The fan's exhaust runs in a two-part duct to the left grille. Design the upper part; the ABS trough below exists. Datum: floor under the robot's centre, x right, y forward, z up.

The trough's rim lies at z 52, with a tongue 0.8 mm high set 1 mm in. Its corners, radius 4: (-96.8, 22.5), (-96.8, -46), (-101.5, -50.8), (-160, -50.8), (-144, -86.5), (-91, -64.3), (-74, -45), (-74, 2), (-52, 26), (-52, 48.9), (-58.5, 66.7), (-77.3, 59.9), (-72, 45.3), (-79, 36), (-79, 22.5). From y -33 to -4 its floor rises to z 51.3.

Above the part ahead of y 22.5, and right of x -74, runs the suction duct, underside z 55.5. Elsewhere the ceiling is z 74; under it the speaker's lead crosses the rear of the part, down to z 71.4. The ends meet foam: 2.1 mm before the fan's outlet, whose middle is at (-65.5, 56.6), facing 290° from x, and at the grille, 157 mm from the centre at 205°.

Screws, 2.9 mm, stand at (-33.5, 42) and (-97, -73.5). 50,000 yearly.

Where the trough's floor climbs to z 51.3, almost all the air has to pass through this lid. So I build it at two heights.

Behind y 22.5 and left of x -74 only the speaker's lead lies above, and the roof goes up to z 70.6, 0.8 mm under it. Inside, that leaves about 18 x 17 mm, some 310 mm², over the high floor. Under the suction duct the lid is only a 1.8 mm plate, topping out at z 54.7, 0.8 mm clear.

It is injection moulded in ABS like the trough, with 2 mm walls in the tall part. The walls lean 3 degrees, because mould halves shut on each other at the two open ends and would scrape on steeper faces.

A step 0.9 mm deep runs round the lower edge and laps over the trough's tongue. That makes the air turn a corner before it can leak, without glue. Two ears, 2 mm thick, reach out to the screws and clamp both halves together.

The part in CadQuery (millimetres):

```python
"""Exhaust lid."""

import cadquery as cq

WALL, THIN = 2, 1.6
DEEP_DRAFT = 0.6
SHUT_OFF = 3  # slope of the faces on which cavity and core shut
COVE = 1
CLEAR = 3.2
TOP = 80
VENT_FOAM_R = 156.8
VENT_ANGLE = -25
FAN = (-56, 92)
FAN_TURN = 110
DUCT_TOP = 69
GASKET_GAP = 2.1
EXHAUST_REAR = [(-96.8, 22.5), (-96.8, -46), (-101.5, -50.8), (-160, -50.8), (-144, -86.5), (-91, -64.3), (-74, -45)]  # plan of its tall part
EXHAUST_FRONT = [(-74, 2), (-52, 26), (-52, 48.9), (-58.5, 66.7), (-77.3, 59.9), (-72, 45.3), (-79, 36), (-79, 22.5)]  # of the part under the duct
EXHAUST_SEAM, EXHAUST_TOP, EXHAUST_LAP, EXHAUST_EARS = 52, DUCT_TOP + THIN, 0.9, [(-33.5, 42), (-97, -73.5)]


def pad(plan, z0, z1, draft):
    """The plan at z0, extruded to z1; its sides lean in by the draft."""
    return cq.Workplane("XY").newObject([plan]).toPending().extrude(z1 - z0, taper=draft).translate((0, 0, z0))


def exhaust_plan(inset, tall=False):
    points = EXHAUST_REAR + ([(EXHAUST_REAR[-1][0], EXHAUST_REAR[0][1])] if tall else EXHAUST_FRONT)
    outline = cq.Wire.makePolygon([cq.Vector(x, y, 0) for x, y in points], close=True)
    outline = outline.fillet2D(2 * WALL, outline.Vertices())
    return outline.offset2D(-inset, "intersection")[0] if inset else outline


def exhaust_room():
    """The hollow of the upper half."""
    room = pad(exhaust_plan(WALL, True), EXHAUST_SEAM, EXHAUST_TOP - WALL, SHUT_OFF).faces(">Z").edges().fillet(COVE)
    return pad(exhaust_plan(EXHAUST_LAP), EXHAUST_SEAM, EXHAUST_SEAM + EXHAUST_LAP, 0).union(room)


def exhaust_mouths(z):
    """What is cut off its ends, at the fan's outlet and at the grille's foam."""
    ox, oy = FAN_OUTLET
    outlet = (
        cq.Workplane("XY", origin=(*FAN, EXHAUST_SEAM))
        .transformed(rotate=(0, 0, FAN_TURN))
        .moveTo((ox - GASKET_GAP) / 2, oy)
        .rect(GASKET_GAP - ox, 28)
        .extrude(z - EXHAUST_SEAM, taper=-DEEP_DRAFT)
    )
    x0, x1 = VENT_FOAM_R + 0.2, 190
    grille = (
        cq.Workplane("XY", origin=(0, 0, EXHAUST_SEAM))
        .transformed(rotate=(0, 0, 180 - VENT_ANGLE))
        .moveTo((x0 + x1) / 2, 0)
        .rect(x1 - x0, 60)
        .extrude(z - EXHAUST_SEAM, taper=-DEEP_DRAFT)
    )
    return outlet, grille


def exhaust_ears(z):
    (fx, fy), (rx, ry) = EXHAUST_EARS
    return (
        cq.Workplane("XY", origin=(0, 0, EXHAUST_SEAM))
        .moveTo(fx - 11, fy)
        .slot2D(30, 8)
        .moveTo(rx, ry + 4)
        .slot2D(16, 8, 90)
        .pushPoints(EXHAUST_EARS)
        .circle(CLEAR / 2)
        .extrude(z - EXHAUST_SEAM)
    )


FAN_OUTLET = (-30, 21)  # middle of the outlet, in the fan's own plan

lid = (
    pad(exhaust_plan(0), EXHAUST_SEAM, EXHAUST_SEAM + EXHAUST_LAP + 1.8, SHUT_OFF)
    .union(pad(exhaust_plan(0, True), EXHAUST_SEAM, EXHAUST_TOP, SHUT_OFF).faces(">Z").edges().fillet(WALL))
    .union(exhaust_ears(EXHAUST_SEAM + WALL))
    .cut(exhaust_room())
)
for mouth in exhaust_mouths(TOP):
    lid = lid.cut(mouth)

result = lid
```
